This is the fixed axle of a self-retracting lifeline: the rope drum turns on it, and a friction brake is clamped on it. Depths z are from the drum's mid-plane, positive to the front.

- Back frame plate: z = -44.5 to -40.5, with a hole 20.4 mm square whose corners are cut to 26.2 mm diameter. The brake's 3 mm pressure plate has the same hole, at z = -34.5. It passes 85 N m to the shaft.
- Brake nut M20 x 1, z = -27.6 to -21.6, over a tab washer with a 3.8 mm inner tab that reaches to 8.5 mm from the axis.
- Drum bushes: 18 mm bore, centred at z = -13.8 and 12.5. One may take the full 13.3 kN.
- Rewind spring: strip 0.4 x 24 mm, z = 18.9 to 42.9, with a 7 mm inner tab.
- Front frame plate: z = 45 to 49, bore 16.1 mm.
- The shaft must stay put endwise. The housing's back wall is at z = -51, and the front end shows in the label at z = 54.3.

The worst bending comes when the front bush takes everything: 13.3 kN × 34.5 × 55 / 89.5 mm = 282 N m. On the 17.95 mm journal that is about 500 MPa, so the shaft is turned from heat-treated 42CrMo4 bar, then milled and zinc-plated.

Diameters step down toward the front, and every piece slides on from there: a 32 mm head, the square, the M20 x 1 thread, the journal and a 15.9 mm end. The square is 20.2 mm across flats and holds both the frame and the pressure plate. An 18.4 mm relief lets the thread run out before it. A clip in a 12 mm groove outside the front frame holds the shaft against the head.

The spring's tab drops into a 2 mm slot, nearly 8 mm deep. The slot is cut from the side, at right angles to the rope's pull, so it takes little from the bending section. A flat-bottomed keyway holds the washer's tab.

CAD program (OpenSCAD, mm):

```openscad
// Shaft.

$fn = 96;

HALF_DEPTH = 54;
LABEL_T = 0.3;
JOURNAL_D = 18;
STRIP_W = 24;
STRIP_BEND = 2.3;
FRAME_T = 4;
FRONT_Z = 45;
BACK_Z = -40.5;
LINING_T = 1.5;
WEB_T = 3;
PRESSURE_T = 3;
DISC_SPRING_H = 2.95;
TAB_T = 1;
TAB_W = 4;
TAB_R = 8.5;
LOCKNUT_H = 6;
RATCHET_Z = BACK_Z + LINING_T;
PRESSURE_Z = RATCHET_Z + WEB_T + LINING_T;
TAB_Z = PRESSURE_Z + PRESSURE_T + DISC_SPRING_H;
THRUST_Z = TAB_Z + TAB_T + LOCKNUT_H;
TAB_SLOT = [TAB_Z - 0.5, THRUST_Z + TAB_T + 0.5];
HEAD_D = 32;
HEAD_T = 4.5;
KEY_D = 26;
KEY_AF = 20.2;
BRAKE_THREAD = 20;
RELIEF_D = 18.4;
HEAD_Z = BACK_Z - FRAME_T;
KEY_END = PRESSURE_Z + PRESSURE_T - 0.3;
CLIP_Z = FRONT_Z + FRAME_T + 0.2;
CLIP_D = 12;
CLIP_T = 1.3;
SLOT_Y = STRIP_BEND + 0.6;
SLOT_Z = 30.9;
SLOT_W = 2;
SLOT_RUN = STRIP_W + 0.4;
SLOT_FLOOR = 0.7;
END_D = 16;  // the shaft's end stands in the label
eps = 0.01;

// Half section of a ring, to be revolved
module ring(outside, bore, height, z) {
    translate([bore / 2, z])
        square([(outside - bore) / 2, height]);
}

// From the front end to the head.
function shaft_profile() =
    let (
        end = END_D / 2 - 0.05,
        journal = JOURNAL_D / 2 - 0.025,
        thread = BRAKE_THREAD / 2,
        key = KEY_D / 2 - 0.05,
        head = HEAD_D / 2,
        tip = HALF_DEPTH + LABEL_T
    )
    [
        [end - 0.5, tip],
        [end, tip - 0.5],
        [end, FRONT_Z],
        [journal - 0.3, FRONT_Z],
        [journal, FRONT_Z - 0.3],
        [journal, THRUST_Z],
        [thread - 0.6, THRUST_Z],
        [thread, THRUST_Z - 0.6],
        [thread, KEY_END],
        [key, KEY_END],
        [key, HEAD_Z],
        [head, HEAD_Z],
        [head, HEAD_Z - HEAD_T]
    ];

module shaft() {
    profile = shaft_profile();
    tip = profile[0][1];
    rotate_extrude()
        difference() {
            polygon(concat(
                [[0, tip - 2.6], [1.5, tip]],
                profile,
                [[0, HEAD_Z - HEAD_T]]
            ));
            ring(JOURNAL_D, CLIP_D, CLIP_T + 0.05, CLIP_Z);
            ring(KEY_D, RELIEF_D, 2, KEY_END);
        }
}

module key_flats() {
    translate([0, 0, HEAD_Z])
        linear_extrude(KEY_END - HEAD_Z + eps)
            difference() {
                square(KEY_AF + 20, center = true);
                square(KEY_AF, center = true);
            }
}

// Slot along z with round ends, cut towards +x; run is between the end centres
module slot(run, width, depth) {
    rotate([90, 0, 90])
        linear_extrude(depth)
            hull()
                for (y = [-run / 2, run / 2])
                    translate([0, y])
                        circle(d = width);
}

module strip_slot() {
    translate([SLOT_FLOOR, SLOT_Y, SLOT_Z])
        slot(SLOT_RUN, SLOT_W, JOURNAL_D);
}

module tab_slot() {
    translate([TAB_R - 0.2, 0, (TAB_SLOT[0] + TAB_SLOT[1]) / 2])
        slot(TAB_SLOT[1] - TAB_SLOT[0], TAB_W, JOURNAL_D);
}

difference() {
    shaft();
    key_flats();
    strip_slot();
    tab_slot();
}
```
